- Tilts a microtome's specimen by pushing on the 8 mm tail of the ball that carries it. Turned with the fingers while the operator watches the block face.
- Datum: the tail's axis, straight. The screw meets the tail at right angles, 18 mm behind the ball's centre. A spring pushes the tail back with 31 N.
- The head's body has an M6 x 0.75 thread from 7 to 20 mm from the datum, then a 6.6 mm hole out to its surface at 32 mm.
- Tilt wanted: 8° either way.
- Cutting adds 50 N, 60 mm in front of the ball's centre.
- Greased thread; wiped with ethanol.
- Two in each machine, 600 a year.

The cut reaches the screw with leverage: 50 × 60/18 = 167 N, plus 31 N from the spring, about 200 N. M6 carries that easily, and the 0.75 mm pitch gives 0.75/18, or 2.4° a turn on average, fine enough to set by eye.

The tip is flat, 5 mm wide with a small chamfer. In the straight position it stands 4 mm from the datum, at the tail's surface, and bears along the round tail. Once the tail tilts, only the tip's rim touches it, at a point: 15.5 mm behind the ball's centre with the screw turned in, 20.5 mm with it turned out. So a turn gives 2.8° on the way in and 2.1° on the way out. With the screw fully in, the cut puts 50 × 60/15.5 = 194 N on it and the spring, squeezed 3 mm further, about 50 N; M6 carries these 245 N easily too.

The knob is 14 mm in diameter and 14 mm long, knurled for greasy fingers. Its shoulder stands 2.1 mm off the body when the tail is straight, so it lands at a tilt of 7.85° and serves as the inner stop. That is just short of the 8° wanted, which takes 2.14 mm; the shoulder must stand 2.2 mm off, for 8.2°. Nothing stops it outward; it can be screwed right out.

It is turned, threaded and knurled from stainless 303 bar, which cuts cleanly and stands ethanol.

CAD program (build123d, mm):

```python
"""Aiming screw."""

from build123d import *

HEAD_R = 32
AIM_TRAVEL = (-2.1, 2.9)


def outline(corners, plane=Plane.XY):
    """A face through corners (u, v) or (u, v, fillet); a lone number between two is the radius of an arc."""
    with BuildSketch(plane) as sketch:
        with BuildLine():
            here, radius = corners[0], 0
            for corner in [*corners[1:], corners[0]]:
                if not isinstance(corner, tuple):
                    radius = corner
                    continue
                RadiusArc(here[:2], corner[:2], radius) if radius else Line(here[:2], corner[:2])
                here, radius = corner, 0
        make_face()
        for corner in corners:
            if isinstance(corner, tuple) and len(corner) == 3:
                fillet(sketch.vertices().sort_by_distance((*corner[:2], 0))[0], corner[2])
    return sketch.sketch


def turn(corners, mode=Mode.ADD):
    """A half section (radius, z), revolved about z."""
    revolve(outline(corners, Plane.XZ), Axis.Z, mode=mode)


neck = HEAD_R - AIM_TRAVEL[0]
with BuildPart() as screw:
    turn([(0, 4), (2.5, 4), (3, 4.5), (3, neck), (7, neck), (7, neck + 13), (6, neck + 14), (0, neck + 14)])

result = screw.part
```
